One spring has to do two jobs in a handcuff lock: press the pawl down and hold a sliding bar in either of two settings.

Take the left end of the pawl's seat as the datum. The seat is flat and 16.1 mm long, with a 0.8 mm step at the left and a 2.3 mm wall at the right. The bar runs above it. Its notch, 1.5 mm in radius, has its top 4.3 mm above the seat and 2.6 mm from the datum. A ridge 1.4 mm further right hangs 0.65 mm lower; beyond it the bar is open to 4.5 mm. The bar shifts 2.8 mm to the left.

The pawl swings up 4.7° about a pin 19.8 mm right of the datum and 2.6 mm below the seat, which closes the space at the notch by about 1.4 mm. Aim for 3 N at rest and no more than 6 N fully lifted. The cheeks are 4.3 mm apart. Rain and sweat get in. 100,000 a year.

A hairpin fits: its foot lies in the pawl's seat and its upper leg carries a hump for the bar's notch. I form it from stainless 301 strip, 0.3 × 3.8 mm, which needs no plating and leaves 0.25 mm to each cheek.

The foot is 14 mm long and, with the bend, nearly fills the seat, so the spring cannot slide. The bend's inside radius is 1.3 mm, over four thicknesses. The hump is 1.5 mm in radius outside, to match the notch, and its 45° flanks let it climb the ridge from either side. A short tail finishes it.

The strip is bent 16° wider open than it sits, for an estimated 3.2 N at rest and 4.8 N at full lift. The bend then sees 4.8 × 13.1 / 0.057 = 1,100 MPa, which hard-rolled strip should stand after stress relief. The forces are to be measured on first samples.

The model, in CadQuery:

```python
"""Spring. A hairpin about the centre of its bend, with the detent's hump at the end of the upper leg."""

import math

import cadquery as cq

SEAT_X = (-4.2, 11.9)
SEAT_Y = 68.7
SPRING_T = 0.3
SPRING_W = 3.8
SPRING_R = 1.3
HUMP_R, HUMP_ANGLE, HUMP_FLAT, SPRING_TAIL, SPRING_LEG = 1.2, 45, 0.4, 0.8, 9.5
SPRING_AT = (SEAT_X[1] - 0.2 - SPRING_R - SPRING_T, SEAT_Y + SPRING_T + SPRING_R)
SPRING_FOOT = SPRING_AT[0] - SEAT_X[0] - 0.3

r, small = SPRING_R + SPRING_T / 2, HUMP_R + SPRING_T / 2
run = small * math.sin(math.radians(HUMP_ANGLE))
lift = small * (1 - math.cos(math.radians(HUMP_ANGLE)))

path = (
    cq.Workplane("XY")
    .moveTo(-SPRING_FOOT, -r)
    .lineTo(0, -r)  # foot
    .tangentArcPoint((0, 2 * r))  # bend
    .hLine(-SPRING_LEG)  # leg
    .tangentArcPoint((-run, lift))  # knee
    .polarLine(HUMP_FLAT, 180 - HUMP_ANGLE)  # rise
    .tangentArcPoint((-2 * run, 0))  # hump
    .polarLine(SPRING_TAIL, 180 + HUMP_ANGLE)
    .wire()
)

spring = (
    cq.Workplane("YZ", origin=(-SPRING_FOOT, -r, 0))
    .rect(SPRING_T, SPRING_W)
    .sweep(path, transition="transformed")
)

result = spring
```
